Two walls close the ends of a toaster's heating chamber: 400,000 a year. Datum: middle of the wall, on the chassis floor; y across, z up.

- Floor (slots at y ±28) and top frame (underside at z 154.5, slots at y 0 and ±56) are 0.8 mm sheet. Side reflectors, 0.5 mm, have inner faces at y ±61 and slots at z 41.5 and 131.5. All slots are 6.4 x 1.3 mm.
- Bread shelves, 0.6 mm upright blades at y ±28, enter from above, slide up and down, and land with their lower edge at z 19.5, carrying under 5 N.
- Four 2 mm grid rails are laid in from above, axes at y ±6 and ±50, z 149.5.
- The left wall is lowered over heater terminals at y 0 and ±56. They are 1.5 mm thick, with mica to z 37.5 and live metal to z 35; live metal needs 3 mm of air. The heater cards, of which they are part, can rise 0.6 mm.
- It also carries a thermal cut-out on two 3 mm rivets at y -7, z 94.5 and 118.5.

Everything enters this wall from above or below, so its openings are open-ended slots and the wall can stay flat. It is 0.5 mm galvanised DX51D, pierced and blanked in one stroke.

The shelf slots are 1.6 mm wide and end at z 19.5, where the blades land. The rails hang in 2.2 mm notches that the top frame closes. The terminal openings run up from the lower edge to z 39 within 4 mm either side of each terminal's middle. At the sides they leave 3.25 mm or more. The height allows for the heater cards' play: live metal on a card that has risen 0.6 mm still has 3.4 mm of air above it. With openings up to z 38, a card could rise 0.5 mm before its mica met the edge, which would leave live metal 2.5 mm instead of 3. Further out the outer openings stay at z 38, 0.5 mm below the side tabs.

Eight 6 mm tabs pass through floor, frame and reflectors and are folded over, so the chassis needs no screws at these joints. The shelf slots leave a tall strip between them that is held only at its foot. A ninth tab, left straight, locates its top in the frame.

The outline is symmetrical and the cut-out's holes are pierced at y +7 as well as -7, so one piece serves both ends, either way round.

The part in FreeCAD (millimetres):

```python
"""End wall. One piece serves both ends, either way round. It lies flat here: x across the toaster, y up from 28.5 below the chassis floor, z outward.
Its slots are open, so that it drops over the heaters' terminals, and shelves and grids drop into it."""

import math

import FreeCAD as App
import Part
from FreeCAD import Vector

SLOT_Y = 28
SHEET = 0.5
FRAME_T = 0.8
FLOOR_Z = 28.5
FRAME_Z = 183
SIDE_Y = 61
TAB_W = 6
TAB_L = 4
SIDE_TAB_Z = (70, 160)
TERMINAL_Z = (53, 62, 44)
CUTOUT_Y = 7
CUTOUT_Z = 135
CUTOUT_PITCH = 24
SLOTS_Y, CARDS_Y = (-SLOT_Y, SLOT_Y), (-2 * SLOT_Y, 0, 2 * SLOT_Y)
STROKE = 80
OVERRUN = 9
SHELF_Z = 133
BLADE_Z = (-14, -2)
LANDING = SHELF_Z + BLADE_Z[0] - STROKE + OVERRUN
PIVOT_Y = 22
PIVOT_Z = 178
RAIL = 2
GRIDS = [(y, side) for y in SLOTS_Y for side in (-1, 1)]


def window(x0, x1, y0, y1, radius=0.4):
    """A rounded rectangle between two corners, as thick as the sheet."""
    box = Part.makeBox(x1 - x0, y1 - y0, SHEET, Vector(x0, y0, -SHEET / 2))
    upright = [e for e in box.Edges if abs(e.Vertexes[0].Z - e.Vertexes[-1].Z) > SHEET / 2]
    return box.makeFillet(radius, upright)


def wall_tab(through, folded):
    """A tab along +y that passes a sheet of that thickness and is folded over it toward +z."""
    if folded:
        inner = 0.4
        outer = inner + SHEET
        x = -TAB_W / 2
        bend_y = through - inner
        bend_z = SHEET / 2 + inner
        diagonal = math.sqrt(0.5)
        a = Vector(x, -1, -SHEET / 2)
        b = Vector(x, bend_y, -SHEET / 2)
        c = Vector(x, through + SHEET, bend_z)
        d = Vector(x, through + SHEET, TAB_L)
        e = Vector(x, through, TAB_L)
        f = Vector(x, through, bend_z)
        g = Vector(x, bend_y, SHEET / 2)
        h = Vector(x, -1, SHEET / 2)
        outer_mid = Vector(x, bend_y + outer * diagonal, bend_z - outer * diagonal)
        inner_mid = Vector(x, bend_y + inner * diagonal, bend_z - inner * diagonal)
        profile = Part.Wire([
            Part.LineSegment(a, b).toShape(),
            Part.Arc(b, outer_mid, c).toShape(),
            Part.LineSegment(c, d).toShape(),
            Part.LineSegment(d, e).toShape(),
            Part.LineSegment(e, f).toShape(),
            Part.Arc(f, inner_mid, g).toShape(),
            Part.LineSegment(g, h).toShape(),
            Part.LineSegment(h, a).toShape(),
        ])
        return Part.Face(profile).extrude(Vector(TAB_W, 0, 0))
    return Part.makeBox(TAB_W, 1 + through + TAB_L, SHEET, Vector(-TAB_W / 2, -1, -SHEET / 2))


def pivot_slot(x):
    """A slot with a round bottom, open at the top of the wall."""
    r = (RAIL + 0.2) / 2
    left = Vector(x - r, PIVOT_Z, -SHEET)
    right = Vector(x + r, PIVOT_Z, -SHEET)
    arc = Part.Arc(left, Vector(x, PIVOT_Z - r, -SHEET), right).toShape()
    sides = Part.makePolygon([
        right,
        Vector(x + r, FRAME_Z + 1, -SHEET),
        Vector(x - r, FRAME_Z + 1, -SHEET),
        left,
    ])
    return Part.Face(Part.Wire([arc] + sides.Edges)).extrude(Vector(0, 0, 2 * SHEET))


folded = True
origin = Vector(0, 0, 0)
z_axis = Vector(0, 0, 1)

wall = window(-SIDE_Y, SIDE_Y, FLOOR_Z, FRAME_Z, 1)
for y in SLOTS_Y:
    wall = wall.cut(window(y - 0.8, y + 0.8, LANDING, FRAME_Z + 1, 0.25))
for y in CARDS_Y:  # high enough for live metal on a heater card that has risen 0.6
    wall = wall.cut(window(y - 4, y + 4, 0, TERMINAL_Z[1] + 5.5, 1))
for y in CARDS_Y[::2]:  # further out the openings stay lower, clear of the side tabs
    wall = wall.cut(window(y - (8 if y < 0 else 0), y + (8 if y > 0 else 0), 0, TERMINAL_Z[1] + 4.5, 1))
for y, side in GRIDS:
    wall = wall.cut(pivot_slot(y + side * PIVOT_Y))
for x in (-CUTOUT_Y, CUTOUT_Y):
    for y in (CUTOUT_Z - CUTOUT_PITCH / 2, CUTOUT_Z + CUTOUT_PITCH / 2):
        wall = wall.cut(Part.makeCylinder(3.1 / 2, 2 * SHEET, Vector(x, y, -SHEET)))

# this one only locates the strip between the shelves
wall = wall.fuse(wall_tab(FRAME_T, False).translated(Vector(0, FRAME_Z, 0)))
for y in CARDS_Y[::2]:
    wall = wall.fuse(wall_tab(FRAME_T, folded).translated(Vector(y, FRAME_Z, 0)))
for y in SLOTS_Y:
    tab = wall_tab(FRAME_T, folded).rotated(origin, z_axis, 180)
    wall = wall.fuse(tab.translated(Vector(y, FLOOR_Z, 0)))
for way in (-1, 1):
    for z in SIDE_TAB_Z:
        tab = wall_tab(SHEET, folded).rotated(origin, z_axis, -way * 90)
        wall = wall.fuse(tab.translated(Vector(way * SIDE_Y, z, 0)))

result = wall.removeSplitter()
Part.show(result)
```
